Four small tools sit side by side on one pivot, and opening one must not drag its neighbour along. Please design the washer that goes between them and at both ends of the row: five per product, 250,000 a year.

The pivot is a fixed 4.95 mm barrel with a flat 2.1 mm from its axis. The space between the handle walls is 9.25 mm, and each tool takes 1.9 mm of it. Leave between 0.1 and 0.2 mm free in total, so that the row can be slid in; a screw takes up the rest. A lock bar crosses the whole row and comes within 4.6 mm of the pivot axis. The tools are hardened stainless steel, seldom oiled and often wet.

A round washer would turn with one tool and pass the motion on. This one has a 5.0 mm hole with a flat 2.125 mm from the axis, so it is held by the barrel's flat with 0.025 mm of clearance all round.

The tools take 4 x 1.9 = 7.6 mm and leave 1.65 mm. Five washers of 0.3 mm fill 1.5 mm, and 0.15 mm stays free for assembly.

The outside is 9 mm across. That gives the tools a broad face to run on, and stays 0.1 mm inside the nearest reach of the lock bar.

I use phosphor bronze: it doesn't rust, and it runs against hard stainless steel with little risk of galling when dry. The washer is pierced and blanked from strip, then tumbled to take off the burr.

CAD program (FreeCAD, mm):

```python
"""Keyed washer."""

import math

import FreeCAD as App
import Part
from FreeCAD import Vector

WASHER_T = 0.3
BORE = 5
BARREL_D = 4.95
KEY_FLAT = 2.1  # from the rear barrel's axis to its flat, which keys it to the walls, and the washers to it
WASHER_D = 9


def keyed(across):
    """The section of the rear barrel, or of a hole that is keyed to it."""
    r = across / 2
    flat = KEY_FLAT + (across - BARREL_D) / 2
    x = math.sqrt(r**2 - flat**2)
    left = Vector(-x, flat, 0)
    right = Vector(x, flat, 0)
    arc = Part.Arc(left, Vector(0, -r, 0), right).toShape()
    line = Part.LineSegment(right, left).toShape()
    return Part.Face(Part.Wire([arc, line]))


# it can't turn, so one short tool doesn't drag the next
washer = Part.makeCylinder(WASHER_D / 2, WASHER_T).cut(
    keyed(BORE).extrude(Vector(0, 0, WASHER_T))
)

result = washer
Part.show(result)
```
